- Job: holds, measures and shows a 50 mL liquid sample, which is spun, frozen or steamed in it. Thrown away after use.
- Heights are from the tip's outer face.
- Cap: its ceiling stops on the rim at 114.8 mm and its edge hangs to 102.5 mm. The 50 mL level must show below that.
- Cap's thread: right hand, two starts, 6 mm lead, 0.8 mm deep, in a bore of 31.65 mm at the ceiling, widening downwards. It must let go after 9 mm of lift.
- Cap's sealing bead: 27.91 mm across, at 110.9 mm. It needs 0.3 mm of interference.
- Below the cap the tube enters 29.8 mm holes.
- Rotor seat: 15 mm high, 70° included. The cavity backs the wall within 0.15 mm a side.
- Load: 12.2 kN on the seat at 20,000 × g.
- -80 to 121 °C, steamed with the cap half a turn open to vent it; gloved hands.
- 10 million a year, from a moulder without hot runners.

The cavity backs the wall, so the wall can be thin: 1.0 mm on barrel and cone. Clear medical PP stands the steam and shows the sample.

Injection moulding on a long core fixes the inside, which both the scale and the seal need. The barrel tapers 0.63° a side, to 27.5 mm at the cone, so that it leaves core and cavity. That still puts 50 mL at 100.7 mm, below the cap.

The bore is 27.61 mm where the bead sits. Above it, a lead-in 2 mm deep opens the mouth by 0.5 mm a side to gather the bead. The rim is rounded on both edges.

The thread measures 31.5 mm over its crests, 0.15 mm under the cap's tightest bore. It is 9 mm long and starts 1.5 mm below the rim, so the plain top centres the cap.

The gate sits in a 0.5 mm recess in the tip, to keep its stub off gloves and seat. The floor above is raised to leave 1 mm there. Marks are engraved 0.03 mm deep, shallow enough to slide out of the cavity.

The model, in FreeCAD:

```python
"""Tube."""

import math
import FreeCAD as App
import Part
from FreeCAD import Vector

LENGTH = 116  # with the cap
RIM_D = 29.7
SHOULDER_D, SHOULDER_R = 27.5, 2
CONE_H, CONE_ANGLE = 15, 70
TIP_R = 1.5
WALL = 1.0
ROOT_R = 0.25  # inside corners at the two ends of the thread
DIMPLE_D, DIMPLE_H = 3.2, 0.5  # recess that keeps the gate off the tip's face
FLOOR_R = 2.5  # blends the cone into a flat floor, where the pellet gathers
MOUTH_LEAD, MOUTH_H, MOUTH_R = 0.5, 2, 2  # lead-in for the plug, blended into the bore
RIM_R = 0.15  # the crowned rim is the stop, the second seal and the pouring lip
PITCH = 3
STARTS = 2
CREST_D = 31.5
THREAD_DEPTH = 0.9  # it stands on the neck's full wall
TURNS = 1.5  # from the seat until the cap is free
PILOT_H = 1.5  # plain neck above the thread
FIRST_MARK, LAST_MARK, MARK_STEP = 5, 50, 2.5
TICK_W, TICK_DEPTH = 0.4, 0.03  # engraved and inked
TICK_START, SHORT_ARC, LONG_ARC = -30, 35, 65
CAP_TOP = 1.2
LEAD = PITCH * STARTS
THREAD_L = TURNS * LEAD
RIM_Z = LENGTH - CAP_TOP
THREAD_TOP = RIM_Z - PILOT_H
NECK_Z = THREAD_TOP - THREAD_L
FLOOR = DIMPLE_H + WALL
BARREL_SLOPE = (RIM_D - SHOULDER_D) / 2 / (RIM_Z - CONE_H)
CONE_SLOPE = math.tan(math.radians(CONE_ANGLE / 2))
TIP_D = SHOULDER_D - 2 * CONE_H * CONE_SLOPE
FLOOR_D = TIP_D + 2 * (FLOOR * CONE_SLOPE - WALL * math.hypot(1, CONE_SLOPE))
KNEE_Z = CONE_H + WALL * math.tan(math.radians(CONE_ANGLE / 4))  # where cone and bore meet inside


def barrel_r(z):
    return SHOULDER_D / 2 + (z - CONE_H) * BARREL_SLOPE


def bore_r(z):
    return barrel_r(z) - WALL


def level(ml):
    """Height at which the tube holds so many mL: the cone, then a frustum of the bore."""
    knee = bore_r(KNEE_Z)
    in_cone = math.pi * (knee**3 - (FLOOR_D / 2) ** 3) / (3 * CONE_SLOPE)
    r = (knee**3 + 3 * BARREL_SLOPE * (1000 * ml - in_cone) / math.pi) ** (1 / 3)
    return KNEE_Z + (r - knee) / BARREL_SLOPE


def blend(before, corner, after, radius):
    """Start, middle and end of the arc that rounds a corner of a half section."""
    a = (before - corner).normalize()
    b = (after - corner).normalize()
    half = a.getAngle(b) / 2
    setback = radius / math.tan(half)
    middle = corner + (a + b).normalize() * (radius / math.sin(half) - radius)
    return corner + a * setback, middle, corner + b * setback


def half_section(corners):
    """Face in the XZ plane from corners (r, z, radius); the first corner is sharp."""
    points = [Vector(r, 0, z) for r, z, _ in corners]
    edges = []
    last = points[0]
    for i in range(1, len(points)):
        radius = corners[i][2]
        if radius:
            start, middle, end = blend(points[i - 1], points[i], points[(i + 1) % len(points)], radius)
            edges.append(Part.LineSegment(last, start).toShape())
            edges.append(Part.Arc(start, middle, end).toShape())
            last = end
        else:
            edges.append(Part.LineSegment(last, points[i]).toShape())
            last = points[i]
    edges.append(Part.LineSegment(last, points[0]).toShape())
    return Part.Face(Part.Wire(edges))


def arc_r(width, depth):
    """Radius of a round recess of this width and depth."""
    return (width**2 / 4 + depth**2) / (2 * depth)


thread_roots = [(barrel_r(z), z) for z in (NECK_Z - THREAD_DEPTH / 2, THREAD_TOP + THREAD_DEPTH / 2)]
dimple_r = arc_r(DIMPLE_D, DIMPLE_H)
origin, z_axis = Vector(0, 0, 0), Vector(0, 0, 1)

# Cone, barrel and threaded neck
outside = [
    (0, 0, 0),
    (TIP_D / 2, 0, TIP_R),
    (SHOULDER_D / 2, CONE_H, SHOULDER_R),
    (*thread_roots[0], ROOT_R),
    (CREST_D / 2, NECK_Z, 0),
    (CREST_D / 2, THREAD_TOP, 0),
    (*thread_roots[1], ROOT_R),
]
# Bore, with a flat floor and a lead-in for the plug
lead_z = RIM_Z - MOUTH_H
inside = [
    (0, FLOOR, 0),
    (FLOOR_D / 2, FLOOR, FLOOR_R),
    (bore_r(KNEE_Z), KNEE_Z, SHOULDER_R - WALL),
    (bore_r(lead_z), lead_z, MOUTH_R),
]
# Crowned rim
rim = [(RIM_D / 2, RIM_Z, RIM_R), (bore_r(RIM_Z) + MOUTH_LEAD, RIM_Z, RIM_R)]
tube = half_section(outside + rim + inside[::-1]).revolve(origin, z_axis, 360)

# Gate recess
tube = tube.cut(Part.makeSphere(dimple_r, Vector(0, 0, DIMPLE_H - dimple_r)))

# Ticks, long and short in turn, so shallow that the wall's own shrink and give clear the cavity
heights = [level(FIRST_MARK + i * MARK_STEP) for i in range(round((LAST_MARK - FIRST_MARK) / MARK_STEP) + 1)]
ticks = []
for marks, arc in ((heights[::2], LONG_ARC), (heights[1::2], SHORT_ARC)):
    for z in marks:
        r_in, r_out = barrel_r(z) - TICK_DEPTH, barrel_r(z) + TICK_DEPTH
        w_in, w_out = TICK_W / 2 - TICK_DEPTH, TICK_W / 2 + TICK_DEPTH
        profile = Part.makePolygon([
            Vector(r_in, 0, z - w_in),
            Vector(r_out, 0, z - w_out),
            Vector(r_out, 0, z + w_out),
            Vector(r_in, 0, z + w_in),
            Vector(r_in, 0, z - w_in),
        ])
        tick = Part.Face(profile).revolve(origin, z_axis, arc)
        ticks.append(tick.rotated(origin, z_axis, TICK_START))
tube = tube.cut(ticks)

result = tube
Part.show(result)
```
